The rotating laser scanner of an outdoor climbing robot looks out through a gap in the robot's domed top. Design the insert that forms this gap and seals round the scanner.

Datum: the scanner's axis; y aft, z off the wall.
- Scanner: 80 mm base up to z 142, 75 mm rotor up to z 160.5, beam at z 154.5. It must see at least the half circle ahead.
- A foam ring, 77 × 88 × 5 mm, seals on the scanner's base and needs a seat.
- The shell's mouth is open to the front and sides, from z 128 to 170. Its back lies at y 66 below and y 50 above, with R8 corners. These are the insert's own limits: the shell is cut 0.4 mm clear of them at the back and the top.
- The shell beside it is 83 mm from the axis at z 128 and 63 mm at z 170.
- M3 screws come up through the shell's shelf at (±46, −40) and (±56, 30).
- Quantity: 60 a year.

The beam sets the gap. I put the floor at z 140, just under the rotor, and the roof at z 162, 1.5 mm over it. At the beam's height the gap is open right across to about y = 48, which gives about 250° of view.

Outside, the piece follows the dome at its lower and upper rims. Between them it draws in to a radius of 68 mm at the floor and 56 mm at the roof, so the gap has sloping lips.

The floor has an 81.6 mm hole for the scanner. Under it a collar with an 88 mm bore holds the foam ring round the base.

A solid block would be heavy, so it is hollowed from below, above and behind. The floor and the roof are 2 mm thick, the sloping lips 2.5 to 3 mm, and the wall behind the gap over 4 mm. Around that wall the piece stays solid, up to 11 mm from front to rear below it and more at its two ends; this carries the overhanging roof. Four bosses with heat-set inserts take the screws from the shelf.

With the gap in front and a cavity behind, a mould would need slides. Sintered nylon needs none. It is painted orange.

The model, in CadQuery:

```python
"""Slot liner."""

import cadquery as cq

HALF = 110
FRONT = -123
LINER = [(128, 82.5, 0), (140, 68, 0), (162, 56, 4), (170, 62.5, 6)]
MOUTH_BACK, MOUTH_R = (66, 50), 8  # y of the liner's back at its lower and upper rim
SLOT_BACK, SLOT_R = (51, 46), 9
LINER_WALL = 2
LINER_SCREWS = [(s * x, y) for x, y in ((46, -40), (56, 30)) for s in (1, -1)]
INSERT_D = 4
INSERT_HOLE_L = 8
BOSS_D = 9
LIDAR_SEAL = (77, 88, 5)
LIDAR_FLANGE_D = 80


def across(back, low, high, radius):
    """A side profile with a rounded back, run right across the robot."""
    return (
        cq.Workplane("YZ")
        .polyline([(FRONT, low), (back[0], low), (back[1], high), (FRONT, high)])
        .close()
        .extrude(HALF, both=True)
        .edges("|X")
        .edges("not <Y")
        .fillet(radius)
    )


def stud(points, d, low, high):
    """Upright cylinders from low to high."""
    return cq.Workplane("XY", origin=(0, 0, low)).pushPoints(points).circle(d / 2).extrude(high - low)


def block(x, y, z):
    """A box between two values on each axis."""
    return cq.Workplane("XY", origin=(x[0], y[0], z[0])).box(x[1] - x[0], y[1] - y[0], z[1] - z[0], centered=False)


def d_shape(rows, back):
    """A round nose with straight flanks, lofted through rows of (z, radius, centre)."""
    outline = cq.Workplane("XY")
    for z, radius, centre in rows:
        outline = (
            outline.copyWorkplane(cq.Workplane("XY", origin=(0, 0, z)))
            .moveTo(-radius, centre)
            .threePointArc((0, centre - radius), (radius, centre))
            .lineTo(radius, back)
            .lineTo(-radius, back)
            .close()
        )
    return outline.loft(ruled=True)


(low, low_r, low_y), (floor, floor_r, floor_y), (roof, roof_r, roof_y), (high, high_r, high_y) = LINER

liner = d_shape(LINER, MOUTH_BACK[0] + 5)

# the bevel round the slot's back
bevel = cq.Workplane("XY")
for z, half, back in (
    (low, low_r - 0.5, MOUTH_BACK[0] + 0.5),
    ((low + high) / 2, 71.5, sum(MOUTH_BACK) / 2 + 0.5),
    (high, high_r - 0.3, MOUTH_BACK[1] + 0.5),
):
    bevel = (
        bevel.copyWorkplane(cq.Workplane("XY", origin=(0, 0, z)))
        .polyline([(half, back), (-half, back), (18 - half, back - 18), (half - 18, back - 18)])
        .close()
    )
liner = liner.union(bevel.loft(ruled=True))

liner = liner.intersect(across(MOUTH_BACK, low, high, MOUTH_R))
liner = liner.cut(across(SLOT_BACK, floor, roof, SLOT_R))

# hollow from below, from above and from behind
for rows in (
    ((low, low_r - 4, low_y), (floor - LINER_WALL, floor_r - 1.5, floor_y)),
    ((roof + LINER_WALL, roof_r - 2, roof_y), (high, high_r - 3.5, high_y)),
):
    liner = liner.cut(d_shape(rows, SLOT_BACK[1] - 4))
liner = liner.cut(
    block((-roof_r + 2, roof_r - 2), (SLOT_BACK[0] + LINER_WALL, HALF), (low + LINER_WALL, roof - 8))
)

liner = liner.union(stud(LINER_SCREWS, BOSS_D, low, floor - 1))
liner = liner.cut(stud(LINER_SCREWS, INSERT_D, low, low + INSERT_HOLE_L))

# the lidar's hole, and the collar that holds its seal
liner = (
    liner.union(
        stud([(0, 0)], LIDAR_SEAL[1] + 2 * LINER_WALL, floor - LINER_WALL - LIDAR_SEAL[2], floor - LINER_WALL)
    )
    .cut(stud([(0, 0)], LIDAR_SEAL[1], low, floor - LINER_WALL))
    .cut(stud([(0, 0)], LIDAR_FLANGE_D + 1.6, low, floor + 1))
)

result = liner
```
